This cover closes one side of the battery box and is opened by a child's thumb. Datum is the box's centre, with x outward, y rearward and z up, in mm.

The box's side lies at x 16.2 and its underside at z −28, joined by a radius of 8.2. The opening runs from y −20 to 27 and up to z 19.5, with 3 mm corners. Below z −19 it widens to y ±29.8 and runs round under the box to the middle, where the other cover begins.

Inside, three AA cells reach out to x 14.95. The shell's inner face is at x 14.9 at the top of the opening and leans out with its draft to x 15.3 at z −19. A fixed deck ends at x 13.3, with its top edge at z 19.0, and can serve as a hold.

The cover must be flush outside, stay shut when the robot falls over, keep in 69 g of cells and come off without tools. Nothing loose may be left over.

Only 1.25 mm lies between the largest cell and the outside of the box, so the wall is 1.2 mm. The cover follows the box's side and corner in one moulded ABS shell, with a 0.15 mm gap around it.

It slides up into place. Two tongues, 6 mm wide, reach 1.65 mm up behind the shell's wall, and two narrow ones do the same at the ends of the lower part. They hold the cover against the cells' push. Between the upper tongues a catch 10 mm wide springs over the deck's edge with 0.45 mm of overlap. Its underside is sloped, so a firm push down lets it go and there is no button to break.

Grip grooves 0.45 mm deep give the thumb a hold and get shorter downward, to show which way to push. They leave 0.75 mm of wall. The cavity forms the outside with its grooves, and the core forms the inside, tongues and catch.

The part in build123d (millimetres):

```python
"""Left cover. Slides up into the shell: four tongues go behind its walls and a catch springs over the carrier's deck."""

import math
from build123d import *

DRAFT = 0.6
SLOPE = math.tan(math.radians(DRAFT))
SIDES = (1, -1)
BOX_W, BOX_L, BOX_H, BOX_R = 32.4, 63.8, 56.0, 8.2
ROOM_X = 14.9
ROOM_Y = 29.6
WINDOW_FRONT, WINDOW_REAR, WINDOW_TOP, WINDOW_R, WING_TOP = -20.0, 27.0, 19.5, 3.0, -19.0
COVER_T, COVER_GAP = 1.2, 0.15
GRIP_DEPTH, GRIP_W, GRIP_PITCH, GRIP_TOP, GRIP_SPREAD = 0.45, 2.0, 3.0, 13.5, 14.4
GRIP_LENGTHS = (11.8, 11.8, 11.8, 11.8, 11.8, 9.0, 6.0)
GRIP_DOT_D = 2.3
PANEL_W, PANEL_Z, PANEL_LINE, PANEL_DOT_D, PANEL_DOT_Z = 11.8, -0.9, 0.4, 1.2, -5.0
TONGUE_W, TONGUE_T, TONGUE_LAP, TONGUE_ROOT, TONGUE_SPREAD = 6.0, 1.0, 1.8, 1.3, 15.0
TONGUE_X, TONGUE_PLAY, TONGUE_LEAD, WING_TONGUE_W = 13.45, 0.1, 0.55, 2.0
COVER_CATCH, CATCH_W, CATCH_H, CATCH_LAND, CATCH_RAMP = 0.6, 10.0, 1.5, 0.25, 40
CARRIER_X = 13.3
DECK_Z = 17.9
DECK_T = 1.2
DECK_TOP = DECK_Z + DECK_T


def window_sketch(gap):
    """A cover's outline above its wings, seen from the side."""
    with BuildSketch() as window:
        with Locations(((WINDOW_FRONT + WINDOW_REAR) / 2, WINDOW_TOP - gap)):
            Rectangle(WINDOW_REAR - WINDOW_FRONT - 2 * gap, BOX_H, align=(Align.CENTER, Align.MAX))
        fillet(window.vertices().group_by(Axis.Y)[-1], WINDOW_R - gap)
    return window.sketch


outer, inner = BOX_W / 2, BOX_W / 2 - COVER_T
middle, edge = (WINDOW_FRONT + WINDOW_REAR) / 2, WINDOW_TOP - COVER_GAP
bend_x, bend_z = outer - BOX_R, BOX_R - BOX_H / 2
lean, wing = (bend_x - COVER_GAP) * SLOPE, ROOM_Y + 0.05
window = window_sketch(COVER_GAP)
with BuildPart() as blank:
    extrude(Plane.YZ * window, BOX_W)
    with BuildSketch(Plane.YZ.offset(outer)):
        with Locations((0, WING_TOP - COVER_GAP)):
            Rectangle(2 * wing, BOX_H, align=(Align.CENTER, Align.MAX))
    extrude(amount=-outer, taper=DRAFT)
with BuildPart() as cover:
    with BuildSketch(Plane.XZ):
        with BuildLine():
            Polyline((bend_x, -BOX_H / 2), (COVER_GAP, -BOX_H / 2 - lean), (COVER_GAP, COVER_T - BOX_H / 2 - lean), (bend_x, COVER_T - BOX_H / 2))
            RadiusArc((bend_x, COVER_T - BOX_H / 2), (inner, bend_z), COVER_T - BOX_R)
            Polyline((inner, bend_z), (inner, WINDOW_TOP), (outer, WINDOW_TOP), (outer, bend_z))
            RadiusArc((outer, bend_z), (bend_x, -BOX_H / 2), BOX_R)
        make_face()
    extrude(amount=BOX_L, both=True)
    add(blank.part, mode=Mode.INTERSECT)
    # Grip grooves that point the way to slide it, and the frame of the middle panel
    with BuildSketch(Plane.YZ.offset(outer)):
        with Locations((middle, PANEL_Z)):
            RectangleRounded(PANEL_W + PANEL_LINE, PANEL_W + PANEL_LINE, 2 * PANEL_LINE)
            RectangleRounded(PANEL_W - PANEL_LINE, PANEL_W - PANEL_LINE, PANEL_LINE, mode=Mode.SUBTRACT)
        with Locations((middle, PANEL_DOT_Z)):
            Circle(PANEL_DOT_D / 2)
        for y in (middle - GRIP_SPREAD, middle + GRIP_SPREAD):
            for row, length in enumerate(GRIP_LENGTHS):
                with Locations((y, GRIP_TOP - row * GRIP_PITCH)):
                    SlotOverall(length, GRIP_W)
            with Locations((y, GRIP_TOP - len(GRIP_LENGTHS) * GRIP_PITCH)):
                Circle(GRIP_DOT_D / 2)
    extrude(amount=-GRIP_DEPTH, mode=Mode.SUBTRACT)
    # Tongues and catch
    root = edge - TONGUE_ROOT
    with BuildSketch(*(Plane.XZ.offset(-middle - way * TONGUE_SPREAD) for way in SIDES)):
        Polygon((TONGUE_X, root), (inner, root), (inner, edge), (ROOM_X - TONGUE_PLAY, edge), (ROOM_X - TONGUE_PLAY, edge + TONGUE_LAP / 2),
                (ROOM_X - TONGUE_PLAY - TONGUE_LEAD, edge + TONGUE_LAP), (TONGUE_X, edge + TONGUE_LAP), align=None)
    extrude(amount=TONGUE_W / 2, both=True)
    with BuildSketch(Plane.XZ.offset(-middle)):
        nose, top = TONGUE_X - COVER_CATCH, DECK_TOP + CATCH_H
        low, high = (DECK_TOP - CARRIER_X * SLOPE + (CARRIER_X - x) / math.tan(math.radians(CATCH_RAMP)) for x in (TONGUE_X, nose))
        Polygon((TONGUE_X, root), (inner, root), (inner, edge), (TONGUE_X + 0.9, edge), (TONGUE_X + 0.6, top), (TONGUE_X, top),
                (nose, high + CATCH_LAND), (nose, high), (TONGUE_X, low), align=None)
    extrude(amount=CATCH_W / 2, both=True)
    with BuildSketch(*(Plane.XZ.offset(way * (ROOM_Y - 0.4 - WING_TONGUE_W / 2)) for way in SIDES)):
        Polygon((inner - TONGUE_T, WING_TOP - 2), (inner + 0.2, WING_TOP - 2), (inner + 0.2, WING_TOP + TONGUE_LAP / 2),
                (inner + 0.2 - TONGUE_LEAD, WING_TOP + TONGUE_LAP), (inner - TONGUE_T, WING_TOP + TONGUE_LAP), align=None)
    extrude(amount=WING_TONGUE_W / 2, both=True)

result = cover.part
```
